- Floor of a small underwater vehicle: ties its corner posts together and carries four thrusters, ballast or a tool.
- Datum: vehicle centre, x across, y along.
- Posts, 20 mm square, stand on it at x ±214, y ±180, each tapped M5.
- Thruster pads, 28 mm square and turned 45°, sit on it at x ±152.1, y ±206.9. Each has four M3 threads on a 19 mm square. Thrust is 51 N, level, 52 mm above the floor.
- Two cross plates are held by brackets 16 mm wide, which stand on the floor with M4 at x ±36, y ±198. The plates reach down past the floor's ends to its underside: inner faces at y ±206, out to x ±43.
- Ballast blocks, 25 × 40 mm, long side along y: centres at x ±13.5, y ±21 and at 0, 95. Each has two M5 threads 20 mm apart along y. A 1 kg tool can replace the first four.
- Zinc anode, 30 mm across, M5, at 0, 180.
- Side plates' inner faces: x ±224.
- Fresh and brackish water; 20 a year.

The floor has to join scattered mounting points in one plane and let water through, so it is a lattice cut by laser from 3 mm 6061-T6. At 20 a year that needs no tooling.

The thrusters set the strongest members. Each tips its pad with 51 × 52 = 2.65 N·m. Arms 20 mm wide run from the pad to the nearest post and to a knee on the cross member. Even one arm alone would see 2,650 / 30 mm³ = 88 MPa, against a yield of 240.

Each thruster pad gets a 38 mm square, which covers the turned 28 mm one with its rounded corners. The rails along the side plates are 14 mm wide; the keel rails, cross members and diagonals are 10 mm.

Amidships the plate is solid over 72 × 84 mm, so the four ballast blocks or a tool sit on a full face. The windows' corners are rounded to 1 mm.

The model, in build123d:

```python
"""Bottom frame."""

import math
from build123d import *

M3_CLEAR = 3.4
M4_CLEAR = 4.5
M5_CLEAR = 5.5
T = 3  # all frame plates
EASE = 1  # radius in the corners of the lattices' windows
SIDE_X = 224  # inner face of the side plates
BOTTOM_Z = 10
BOTTOM_TOP = BOTTOM_Z + T
POST = 20
POST_Y = 180
POST_X = SIDE_X - POST / 2
ANGLE_SHORT = 15
ANGLE_L = 16
SHORT_HOLE = 8
CRADLE_Y = 206
KEEL_X = 36
CROSS_Y = 95
WEIGHT = (40, 25, 36)
WEIGHT_X = 13.5
TOOL_Y, TOOL_PAD_L, WEIGHT_PITCH = 0, 84, 42
WEIGHTS = [(x, TOOL_Y + y) for x in (WEIGHT_X, -WEIGHT_X) for y in (WEIGHT_PITCH / 2, -WEIGHT_PITCH / 2)] + [(0, CROSS_Y)]  # the four on the tool pad give way to the payload
WEIGHT_SCREWS = [(x, y + s * WEIGHT[0] / 4) for x, y in WEIGHTS for s in (1, -1)]
ANODE_D = 30
ANODE_Y = POST_Y
DUCT_L = 42
PAD_X = 52
PAD_Z = 23.5
PAD_PITCH = 19
OUTLET_X, OUTLET_Y, HORIZONTAL_Z, VECTOR_ANGLE = 139, 220, BOTTOM_TOP + PAD_X, 45
CORNERS = [(1, 1), (-1, 1), (-1, -1), (1, -1)]


def polar(radius, degrees, centre=(0, 0)):
    return centre[0] + radius * math.cos(math.radians(degrees)), centre[1] + radius * math.sin(math.radians(degrees))


def square_of(width, length):
    return [(sx * width / 2, sy * length / 2) for sx, sy in CORNERS]


def struts(width, *paths):
    """Adds a round-ended strut along each leg of each path to the open sketch."""
    for path in paths:
        for a, b in zip(path, path[1:]):
            with Locations(Location(((a[0] + b[0]) / 2, (a[1] + b[1]) / 2), math.degrees(math.atan2(b[1] - a[1], b[0] - a[0])))):
                SlotCenterToCenter(math.dist(a, b), width)


def bosses(radius, points, mode=Mode.ADD):
    with Locations(*points):
        Circle(radius, mode=mode)


def holes(diameter, points):
    bosses(diameter / 2, points, Mode.SUBTRACT)


def eased(sketch, radius=EASE):
    """A lattice with its windows' sharp corners rounded, and without the windows too small to cut."""
    windows = [wire for wire in sketch.face().inner_wires() if Face(wire).area / wire.length > T / 4]
    return Face(sketch.face().outer_wire(), [wire.offset_2d(-radius).offset_2d(radius) for wire in windows])


def place(origin, z=(0, 0, 1), x=None):
    return Plane(origin, x_dir=x, z_dir=z).location


FLOW = {(sx, sy): Vector(*polar(1, 90 * sy + sx * sy * VECTOR_ANGLE)) for sx, sy in CORNERS}
HORIZONTAL = [place(Vector(sx * OUTLET_X, sy * OUTLET_Y, HORIZONTAL_Z) - FLOW[sx, sy] * DUCT_L, FLOW[sx, sy], (0, 0, -1)) for sx, sy in CORNERS]
PAD_HOLES = [place((PAD_X, y, PAD_Z + z), (1, 0, 0)) for y, z in square_of(PAD_PITCH, PAD_PITCH)]

pad = [tuple((HORIZONTAL[0] * hole).position)[:2] for hole in PAD_HOLES]
centre = tuple(sum(v) / 4 for v in zip(*pad))
rail, knee = SIDE_X - 7, (165, CROSS_Y)
with BuildSketch() as quarter:
    struts(14, [(rail, 0), (rail, POST_Y)])
    struts(10, [(0, CROSS_Y), (rail, CROSS_Y)], [(0, POST_Y), (KEEL_X, POST_Y)], [(rail, 0), knee], [(KEEL_X, 0), knee])
    struts(POST, [knee, centre, (POST_X, POST_Y)])  # these take the thruster's tipping moment
    struts(10, [(KEEL_X, 0), (KEEL_X, CRADLE_Y - SHORT_HOLE)])
    with Locations((POST_X, POST_Y)):
        RectangleRounded(POST, POST + 4, 2)
    with Locations((KEEL_X, CRADLE_Y - ANGLE_SHORT)):
        RectangleRounded(ANGLE_L, 2 * ANGLE_SHORT, 2)
    with Locations(centre):
        RectangleRounded(38, 38, 4)
    Rectangle(SIDE_X, 2 * OUTLET_Y, align=Align.MIN, mode=Mode.INTERSECT)
    mirror(about=Plane.YZ)
    mirror(about=Plane.XZ)
    with Locations(WEIGHTS[-1]):
        RectangleRounded(WEIGHT[1], WEIGHT[0], 2)
    with Locations((0, TOOL_Y)):
        Rectangle(2 * KEEL_X, TOOL_PAD_L)
    bosses(ANODE_D / 2, [(0, ANODE_Y)])
everywhere = lambda points: [(sx * x, sy * y) for x, y in points for sx, sy in CORNERS]
with BuildPart() as frame:
    with BuildSketch():
        add(eased(quarter.sketch))
        holes(M5_CLEAR, everywhere([(POST_X, POST_Y)]) + WEIGHT_SCREWS + [(0, ANODE_Y)])
        holes(M4_CLEAR, everywhere([(KEEL_X, CRADLE_Y - SHORT_HOLE)]))
        holes(M3_CLEAR, everywhere(pad))
    extrude(amount=T)

result = frame.part
```
